- A garden cart has four removable mesh sides, each in a rectangular frame. This piece closes the frame at either end.
- Datum: the frame's lower outer corner. The horizontal rails are 15 mm square steel tube, 1 mm thick, with outer faces at 0 and 195 mm height. Their ends can be cut to suit.
- The mesh panel is welded to the frame's inner face and needs 5 mm of lap.
- On long sides a latch plate is welded to the same face at the top. It takes 9 mm, measured from the frame's end. On end sides a latch bracket is welded to the outer face instead, over the top 24 mm.
- Load: 75 N at the latch, 12 mm below the top.
- The whole cart should be light enough to lift into a car. It stands in the rain.
- Eight per cart, 240,000 a year.

The inner face has to hold 5 mm of mesh and 9 mm of latch plate side by side. A 15 mm square tube does that with 1 mm between them, and it is the rails' own section, so the corners come out flush.

The post runs the full 195 mm of the frame. Both ends are mitred at 45 degrees towards the same side, so post and rail meet without an open tube end to trap water or catch a glove.

The latch load is small, so weight sets the wall. At 1 mm a post weighs about 77 g; a 1.5 mm wall would add about 0.3 kg over eight posts.

It is S235 tube, sawn at both ends and welded in a jig. Welds on two faces only let the air out, so it needs no vent hole. The frame is then powder coated.

CAD program (FreeCAD, mm):

```python
"""Post, drawn lying along x with its middle at the origin. In the frame it stands upright, its long side at the frame's end."""

import FreeCAD as App
import Part
from FreeCAD import Vector

WALL_H = 195
FRAME, FRAME_T, FRAME_R = 15, 1, 1.5


def rounded_bar(size, corner, length):
    """Square bar along x, centred on the origin, its long edges rounded."""
    bar = Part.makeBox(length, size, size, Vector(-length / 2, -size / 2, -size / 2))
    long_edges = [e for e in bar.Edges if abs(e.tangentAt(e.FirstParameter).x) > 0.99]
    return bar.makeFillet(corner, long_edges)


def square_tube(size, wall, corner, length):
    """Along x, its long side down, both ends mitred at 45 degrees."""
    bore = size - 2 * wall
    outer = rounded_bar(size, corner, length)
    inner = rounded_bar(bore, corner - wall, length)
    profile = Part.makePolygon([
        Vector(-length / 2, -size, -size / 2),
        Vector(length / 2, -size, -size / 2),
        Vector(length / 2 - size, -size, size / 2),
        Vector(-length / 2 + size, -size, size / 2),
        Vector(-length / 2, -size, -size / 2),
    ])
    mitre = Part.Face(profile).extrude(Vector(0, 2 * size, 0))
    return outer.cut(inner).common(mitre)


POST = (FRAME, FRAME_T, FRAME_R, WALL_H)

result = square_tube(*POST)
Part.show(result)
```
